Design the housing of a die-spray nozzle on a fast-moving head: 3,000 a year, three-axis mills, no casting dies. It joins the passages of valve, needle and ball. Coordinates (x,y,z) run from right flank, cover face and manifold face.

Manifold: M8 bolt (7,25), 3 mm pin (−26,25), ports with 4×1 O-rings: pilot (−14.5,3.75), liquid (−24,14), air (−19.5,27).

Piston along y at x −9, z 8.5: head 13, valve land 6.5 from y 16 to 18, end stop y 22; spring 11.5, seated at y 16.

Cover: spigot 13.7×2.5, ring 13.5×1, M4 screw at x −20.5, z 5.

Needle at (−24,14): M6×0.5, stem 5, seat 2 at z 3; stop pin 2×20 from cover face at x −21.4, z 11.6.

Ball 16 at (−11,27,21), pressed down with 570 N, sealed by a 9×1.5 ring; clamp plate on z 20, M4 screw (−25.3,31).

Pressure 7 bar, test 10, trapped liquid 23; wet, 100 °C.

The housing rides on a moving head and stays wet, so it is anodised aluminium 6061-T6, milled from bar. All bores are straight and open from outside.

Two passages can't be reached from the main faces. A 2 mm drilling, slanted 26 degrees, links the needle to the valve's inlet chamber. A 2.5 mm drilling from the rear links the cylinder to the well under the ball. Both mouths are closed with 3 mm balls and staked.

Past its land, the valve bore widens as a 14 degree cone that leads the piston's ring back in. A cutter must reach it through the 6.5 mm land.

The ball bears on a spherical ring between 8 and 9 mm across: 570 N / 13.35 mm² = 43 MPa, which the metal bears easily. The seat ring's groove lies just outside it.

The ear is 10 mm thick. The weak place is the lip at the cover ring's lead-in, 0.6 mm from the manifold face.

The model, in build123d:

```python
"""Body."""

from math import cos, radians, sin, sqrt, tan
from build123d import *

LENGTH, WIDTH, HEIGHT = 38, 30, 20
NECK_W, NECK_L = 25, 6.5
CORNER_R, BLEND_R, FRONT_R, EDGE, FINE_EDGE = 7.5, 5, 0.8, 0.3, 0.2
EAR_OUT, EAR_W, EAR_T, EAR_R = 13, 20.5, 10, 7.5
EAR_X, EAR_Y, EAR_HOLE = 7, 25, 8.5  # clearance for the spray head's ISO 4762 M8 bolt
DOWEL_X, DOWEL_HOLE, DOWEL_DEPTH = -26, 3.1, 5  # slips over the manifold's 3 mm ISO 2338 pin, which keeps the inlets in line
DRILL_POINT, REAM_STOCK = 118, 0.2
LEAD_IN, LEAD_ANGLE = 0.4, 30  # cones at the mouths of bores
LEAD_SLOPE = tan(radians(LEAD_ANGLE))
SCREW_D = 4
SCREW_PITCH = 0.7
COVER_TAP_DEPTH = 10
CLAMP_TAP_DEPTH = 11.5
CORE_BEYOND = 1.1
CLAMP_SCREW_X, CLAMP_SCREW_Y = -25.3, 31
COVER_SCREW_X, COVER_SCREW_Z = -20.5, 5
SEAT_RING = (9, 1.5)
BALL_D, BALL_INSET, BALL_Z = 16, 11, HEIGHT + 1
BALL_X, BALL_Y = -BALL_INSET, LENGTH - BALL_INSET
POCKET_D, POCKET_FLOOR = 16.6, 15
SEAT_GROOVE_W, SEAT_GROOVE_FLOOR = 1.6, 13.75
WELL_D, WELL_FLOOR = 8, 9.8
VALVE_X = -9
VALVE_Z = 8.5
COVER_RING_D, COVER_RING_DEPTH = 15.3, 1.4
COVER_LEAD_L, COVER_LEAD_ANGLE = 0.6, 20  # ISO 3601-2 lead-in for the cover ring, its edges rounded by tumbling
COVER_MOUTH_D = COVER_RING_D + 2 * COVER_LEAD_L * tan(radians(COVER_LEAD_ANGLE))
CYLINDER_D, CYLINDER_DEPTH = 13, 15.2
ENTRY_D, ENTRY_DEPTH = CYLINDER_D + 2 * LEAD_IN, 3.5  # the pilot inlet opens here, where the drive ring passes free
SPRING_BORE, SPRING_DEPTH = 11.8, 16
LAND_D, LAND_LEAD_IN, LAND_DEPTH = 6.5, 0.3, 18  # the valve ring shuts here, and the travel after that sucks the drip back
INLET_ANGLE, INLET_DEPTH = 14, 22  # the inlet chamber is one long cone that leads the ring back into the land
INLET_D = LAND_D + 2 * (INLET_DEPTH - LAND_DEPTH) * tan(radians(INLET_ANGLE))
NEEDLE_X, NEEDLE_Y = -24, 14
NEEDLE_D, NEEDLE_PITCH = 6, 0.5  # M6 x 0.5
NEEDLE_TURNS = 5
NEEDLE_CORE, NEEDLE_CORE_DEPTH, NEEDLE_TAP_DEPTH = NEEDLE_D - NEEDLE_PITCH, 9.5, 8.7
STEM_BORE, STEM_BORE_END = 5, 3.7
SEAT_D, SEAT_Z = 2, 3
WAIST_START = 5.1
WAIST_D = 3
PIN_D, PIN_L, PIN_PLAY = 2, 20, 0.1
PIN_MOUTH = Plane((NEEDLE_X + (WAIST_D + PIN_D) / 2 + PIN_PLAY, 0, SEAT_Z + WAIST_START + NEEDLE_TURNS * NEEDLE_PITCH + PIN_D / 2),
                  z_dir=(0, -1, 0))
PORT_RECESS_D, PORT_RECESS_DEPTH = 5.9, 0.75
PILOT_PORT, LIQUID_PORT, AIR_PORT = (VALVE_X - 5.5, 3.75), (NEEDLE_X, NEEDLE_Y), (BALL_X - 8.5, BALL_Y)
PORTS = (PILOT_PORT, LIQUID_PORT, AIR_PORT)
PILOT_D, AIR_D = 1.5, 3
PILOT_INLET = (PILOT_PORT[0], ENTRY_DEPTH - PILOT_D / 2, PILOT_D, 6)  # x, y, diameter, depth
AIR_INLET = (*AIR_PORT, AIR_D, 17)
SUPPLY_D, SUPPLY_Z, SUPPLY_ANGLE, SUPPLY_ENTRY, SUPPLY_DEPTH = 2, 4.5, 26, 6.1, 23  # past the needle to the inlet chamber
SUPPLY_WAY = Vector(cos(radians(SUPPLY_ANGLE)), sin(radians(SUPPLY_ANGLE)), 0)
SUPPLY_MOUTH = Plane(Vector(NEEDLE_X, NEEDLE_Y, SUPPLY_Z) - SUPPLY_WAY * SUPPLY_ENTRY, z_dir=-SUPPLY_WAY)
OUTLET_D, OUTLET_X, OUTLET_Z, OUTLET_DEPTH = 2.5, -15.1, 10.5, 25  # through the well to the cylinder
OUTLET_MOUTH = Plane((OUTLET_X, LENGTH, OUTLET_Z), z_dir=(0, 1, 0))
DRILLINGS = ((SUPPLY_MOUTH, SUPPLY_D, SUPPLY_DEPTH), (OUTLET_MOUTH, OUTLET_D, OUTLET_DEPTH))
PLUG_D, PLUG_SEAT_D, PLUG_SUNK = 3, 2.95, 1.6
STAKE_D, STAKE_DEPTH = 3.7, 0.4  # the ring punch that closes each mouth over its plug
BULGE = WIDTH - NECK_W
ON_BASE = (Align.CENTER, Align.CENTER, Align.MIN)


def rounded(corners):
    """An outline through corners (x, y, radius)."""
    with BuildSketch() as outline:
        Polygon(*[corner[:2] for corner in corners], align=None)
        for x, y, radius in corners:
            if radius:
                fillet(outline.vertices().sort_by_distance((x, y, 0))[0], radius)
    return outline.sketch


def turned(profile):
    """A solid of revolution about z, through points (radius, z)."""
    with BuildPart() as solid:
        with BuildSketch(Plane.XZ):
            Polygon(*profile, align=None)
        revolve(axis=Axis.Z)
    return solid.part


def point_length(d):
    return d / 2 / tan(radians(DRILL_POINT / 2))


def drilled(d, depth):
    """A blind hole down from z = 0, with the drill's point."""
    return turned([(0, 0), (0, -depth - point_length(d)), (d / 2, -depth), (d / 2, 0)])


def lead_in(bore, z, size=LEAD_IN):
    """Profile points of the cone at the mouth of a bore that runs down from z."""
    return [(bore / 2 + size, z), (bore / 2, z - size / LEAD_SLOPE)]


def block_outline():
    return rounded([(0, 0, FRONT_R), (0, LENGTH, CORNER_R), (-WIDTH, LENGTH, CORNER_R), (-WIDTH, NECK_L + BULGE, BLEND_R),
                    (-NECK_W, NECK_L, BLEND_R), (-NECK_W, 0, FRONT_R)])


def foot_outline():
    front, back = EAR_Y - EAR_W / 2, EAR_Y + EAR_W / 2
    with BuildSketch() as foot:
        add(block_outline())
        add(rounded([(-CORNER_R, front, 0), (EAR_OUT, front, EAR_R), (EAR_OUT, back, EAR_R), (-CORNER_R, back, 0)]))
        fillet([foot.vertices().sort_by_distance((0, y, 0))[0] for y in (front, back)], BLEND_R)
    return foot.sketch


def plug_seat_depth(d):
    """Depth of the seat in which a plug bottoms on the edge of its drilling, d across."""
    return PLUG_SUNK + sqrt(PLUG_D ** 2 - d ** 2) / 2 - point_length(PLUG_SEAT_D - d)


def staked_lip():
    """The metal that the ring punch drives over a plug, down from z = 0."""
    with BuildPart() as lip:
        with Locations((0, 0, -PLUG_SUNK)):
            Cylinder(STAKE_D / 2, PLUG_SUNK - STAKE_DEPTH, align=ON_BASE)
            Sphere(PLUG_D / 2, mode=Mode.SUBTRACT)
    return lip.part


staked = True

front = Plane((VALVE_X, 0, VALVE_Z), z_dir=(0, -1, 0))
screw_holes = ((Plane((CLAMP_SCREW_X, CLAMP_SCREW_Y, HEIGHT)), CLAMP_TAP_DEPTH),
               (Plane((COVER_SCREW_X, 0, COVER_SCREW_Z), z_dir=(0, -1, 0)), COVER_TAP_DEPTH))
with BuildPart() as body:
    for outline, height, edge in ((foot_outline(), EAR_T, FINE_EDGE), (block_outline(), HEIGHT, EDGE)):
        extrude(outline, height, dir=(0, 0, 1))
        chamfer(body.edges().group_by(Axis.Z)[-1], edge)
    with Locations((EAR_X, EAR_Y, EAR_T)):
        CounterSinkHole(EAR_HOLE / 2, EAR_HOLE / 2 + FINE_EDGE, counter_sink_angle=90)
    # Ball pocket, well, seat and its ring's groove
    for d, floor in ((POCKET_D, POCKET_FLOOR), (WELL_D, WELL_FLOOR)):
        with Locations((BALL_X, BALL_Y, floor)):
            Cylinder(d / 2, HEIGHT, align=ON_BASE, mode=Mode.SUBTRACT)
    with Locations((BALL_X, BALL_Y, BALL_Z)):
        Sphere(BALL_D / 2, mode=Mode.SUBTRACT)
    with BuildSketch(Plane((BALL_X, BALL_Y, SEAT_GROOVE_FLOOR))):
        Circle(SEAT_RING[0] / 2 + SEAT_GROOVE_W)
        Circle(SEAT_RING[0] / 2, mode=Mode.SUBTRACT)
    extrude(amount=HEIGHT, mode=Mode.SUBTRACT)
    # Valve bore
    with Locations(front):
        for d, depth in ((COVER_RING_D, COVER_RING_DEPTH), (ENTRY_D, ENTRY_DEPTH), (SPRING_BORE, SPRING_DEPTH)):
            Hole(d / 2, depth)
        add(turned([(0, 0), (COVER_MOUTH_D / 2, 0), (COVER_RING_D / 2, -COVER_LEAD_L), (0, -COVER_LEAD_L)]), mode=Mode.SUBTRACT)
        add(turned([(0, -ENTRY_DEPTH), *lead_in(CYLINDER_D, -ENTRY_DEPTH), (CYLINDER_D / 2, -CYLINDER_DEPTH), (0, -CYLINDER_DEPTH)]),
            mode=Mode.SUBTRACT)
        add(turned([(0, -SPRING_DEPTH), *lead_in(LAND_D, -SPRING_DEPTH, LAND_LEAD_IN), (LAND_D / 2, -LAND_DEPTH),
                    (INLET_D / 2, -INLET_DEPTH), (0, -INLET_DEPTH)]), mode=Mode.SUBTRACT)
    # Needle bore, its seat over the liquid inlet, and the stop pin's hole
    with Locations((NEEDLE_X, NEEDLE_Y, HEIGHT)):
        Hole(NEEDLE_D / 2, NEEDLE_TAP_DEPTH)
        Hole(NEEDLE_CORE / 2, NEEDLE_CORE_DEPTH)
        add(turned([(0, -NEEDLE_CORE_DEPTH), *lead_in(STEM_BORE, -NEEDLE_CORE_DEPTH, (NEEDLE_CORE - STEM_BORE) / 2),
                    (STEM_BORE / 2, STEM_BORE_END - HEIGHT), (0, STEM_BORE_END - HEIGHT)]), mode=Mode.SUBTRACT)
        Hole((STEM_BORE - REAM_STOCK) / 2, HEIGHT - SEAT_Z)
        Hole(SEAT_D / 2)
    with Locations(PIN_MOUTH):
        add(drilled(PIN_D + PIN_PLAY, PIN_L + 2 * PIN_PLAY), mode=Mode.SUBTRACT)
    # Underside: seal recesses, air inlets and dowel hole
    with Locations(*PORTS):
        Cylinder(PORT_RECESS_D / 2, PORT_RECESS_DEPTH, align=ON_BASE, mode=Mode.SUBTRACT)
    for x, y, d, depth in (PILOT_INLET, AIR_INLET, (DOWEL_X, EAR_Y, DOWEL_HOLE, DOWEL_DEPTH)):
        with Locations(Plane((x, y, 0), z_dir=(0, 0, -1))):
            add(drilled(d, depth), mode=Mode.SUBTRACT)
    # Plugged drillings
    for mouth, d, depth in DRILLINGS:
        with Locations(mouth):
            add(drilled(d, depth), mode=Mode.SUBTRACT)
            add(drilled(PLUG_SEAT_D, plug_seat_depth(d)), mode=Mode.SUBTRACT)
            if staked:
                Hole(STAKE_D / 2, STAKE_DEPTH)
                add(staked_lip())
    for mouth, depth in screw_holes:
        with Locations(mouth):
            Hole(SCREW_D / 2, depth)
            add(drilled(SCREW_D - SCREW_PITCH, depth + CORE_BEYOND), mode=Mode.SUBTRACT)

result = body.part
```
